- The barrel that guides evacuated blood tubes on to a fixed cannula and shields the user from its point.
- Datum: the outer end of the neck, where a 7.2 mm collar bears; distances run toward the open mouth.
- Neck: female thread, 5 mm, pitch 1.5, one start, from 0 to 5.
- On the axis stand a cannula, with its point at 23, and over it a rubber sleeve up to 3.5 across, with its tip at 25.6.
- Tubes of 13 and 16 mm have caps 16 to 18 across, with a 7 mm recess in the face. The cap must stop at 10.6, and the sleeve (72 mm³) bunches up ahead of it.
- Point at least 25 mm inside the mouth; a 75 mm tube, cap included, leaves at least 25 mm to hold.
- Thumb pushes with 15 N while two fingers pull on the part.
- Dry, single use, ethylene oxide; 5 million a year.

Length comes first. At 52.7 mm the point lies 29.7 mm inside, and a seated 75 mm tube stands out 10.6 + 75 − 52.7 = 32.9 mm.

Polypropylene fills a long barrel with a 0.6 mm wall. The bore opens from 18.4 mm to 19.2 mm, so an 18 mm cap passes everywhere it has to go and the core draws out. The same core forms the neck's thread and unscrews.

A ring on the floor stops the cap at 10.6. Its end is 10 mm inside and 11 mm outside, so it lands on the cap's face, outside the recess. At 15 N it bears 15 / 16.5 = 0.9 MPa. The sleeve bunches inside it, where there is several times its volume.

The mouth has a flange drawn out into two ears, 30 mm across, for the fingers. Each ear is hollowed behind a rim, which keeps the section thin. A chamfer leads the caps in.

The model, in FreeCAD:

```python
"""Holder."""

import math
import FreeCAD as App
import Part
from FreeCAD import Vector

BLEND = 0.3  # corner radius of the mouldings
THREAD_D = 5
THREAD_L = 5.6
SLEEVE_L = 20
SLEEVE_END = THREAD_L + SLEEVE_L
NECK_D, NECK_L, HOLDER_L, BARREL_D, LEDGE_X = (7.3, 7.5), 5, 52.7, (19.6, 20.4), 8
FLANGE_W, FLANGE_H = 22.8, 2.6
BARREL_BORE, FLOOR_T, LEDGE_W, MOUTH_CHAMFER = (18.4, 19.2), 0.9, 0.3, 0.5
TUBE_TRAVEL, STOP_RING_D, STOP_RING_T = 15, 10.5, (0.7, 0.5)  # a ring on the floor stops the tube's cap, and the sleeve bunches in it
EAR_SPAN, EAR_R, FLANGE_T, FLANGE_RIM = 30, 5, 1.4, 0.7


def turned(profile):
    """Revolves a row of (x, diameter) points about X; a third number rounds that corner."""
    points = [Vector(profile[0][0], 0, 0)]
    points += [Vector(x, d / 2, 0) for x, d, *_ in profile]
    points += [Vector(profile[-1][0], 0, 0)]
    edges = []
    last = points[0]
    for i, (x, d, *rounding) in enumerate(profile, 1):
        corner = points[i]
        start = end = corner
        if rounding:
            radius = rounding[0]
            back = (points[i - 1] - corner).normalize()
            ahead = (points[i + 1] - corner).normalize()
            half = back.getAngle(ahead) / 2
            start = corner + back * (radius / math.tan(half))
            end = corner + ahead * (radius / math.tan(half))
            middle = corner + (back + ahead).normalize() * (radius / math.sin(half) - radius)
        edges.append(Part.LineSegment(last, start).toShape())
        if rounding:
            edges.append(Part.Arc(start, middle, end).toShape())
        last = end
    edges.append(Part.LineSegment(last, points[-1]).toShape())
    edges.append(Part.LineSegment(points[-1], points[0]).toShape())
    return Part.Face(Part.Wire(edges)).revolve(Vector(0, 0, 0), Vector(1, 0, 0), 360)


def holder_room():
    """Neck thread, floor, the ring that stops a tube, ledge, bore and the mouth's lead-in."""
    floor, stop, (narrow, wide), (root, rim) = NECK_L + FLOOR_T, SLEEVE_END - TUBE_TRAVEL, BARREL_BORE, STOP_RING_T
    return [(0, THREAD_D), (floor, THREAD_D), (floor, STOP_RING_D - root, BLEND), (stop, STOP_RING_D - rim), (stop, STOP_RING_D + rim),
            (floor, STOP_RING_D + root, BLEND), (floor, narrow - 3 * LEDGE_W, BLEND), (LEDGE_X, narrow - 2 * LEDGE_W), (LEDGE_X, narrow),
            (HOLDER_L - MOUTH_CHAMFER, wide), (HOLDER_L, wide + 2 * MOUTH_CHAMFER)]


def flange_outline(x, inset):
    """A round flange drawn out into two finger ears."""
    r, ear, reach = FLANGE_W / 2 - inset, EAR_R - inset, EAR_SPAN / 2 - EAR_R
    sine = (r - ear) / reach
    cosine = math.sqrt(1 - sine ** 2)
    waist_start = Vector(x, r * cosine, -r * sine)
    waist_end = Vector(x, r * cosine, r * sine)
    ear_start = Vector(x, ear * cosine, reach + ear * sine)
    ear_end = Vector(x, -ear * cosine, reach + ear * sine)
    half = [
        Part.Arc(waist_start, Vector(x, r, 0), waist_end).toShape(),
        Part.LineSegment(waist_end, ear_start).toShape(),
        Part.Arc(ear_start, Vector(x, 0, reach + ear), ear_end).toShape(),
        Part.LineSegment(ear_end, Vector(x, -r * cosine, r * sine)).toShape(),
    ]
    other_half = [edge.rotated(Vector(0, 0, 0), Vector(1, 0, 0), 180) for edge in half]
    return Part.Face(Part.Wire(half + other_half))


# Flange; each ear is hollowed behind a rim
holder = flange_outline(HOLDER_L, 0).extrude(Vector(-FLANGE_H, 0, 0))
back_edges = [e for e in holder.Edges if e.CenterOfMass.x < HOLDER_L - FLANGE_H + 0.01]
holder = holder.makeFillet(BLEND, back_edges)
hollows = flange_outline(HOLDER_L - FLANGE_T, FLANGE_RIM).extrude(Vector(-FLANGE_H, 0, 0))
hollows = hollows.cut(Part.makeBox(FLANGE_H, FLANGE_W, EAR_SPAN - 2 * EAR_R,
                                   Vector(HOLDER_L - FLANGE_T - FLANGE_H, -FLANGE_W / 2, EAR_R - EAR_SPAN / 2)))
holder = holder.cut(hollows)
# Neck and barrel
barrel = turned([(0, NECK_D[0], BLEND), (NECK_L, NECK_D[1], BLEND), (NECK_L, BARREL_D[0], BLEND), (HOLDER_L, BARREL_D[1])])
holder = holder.fuse(barrel).removeSplitter()
holder = holder.cut(turned(holder_room())).removeSplitter()

result = holder
Part.show(result)
```
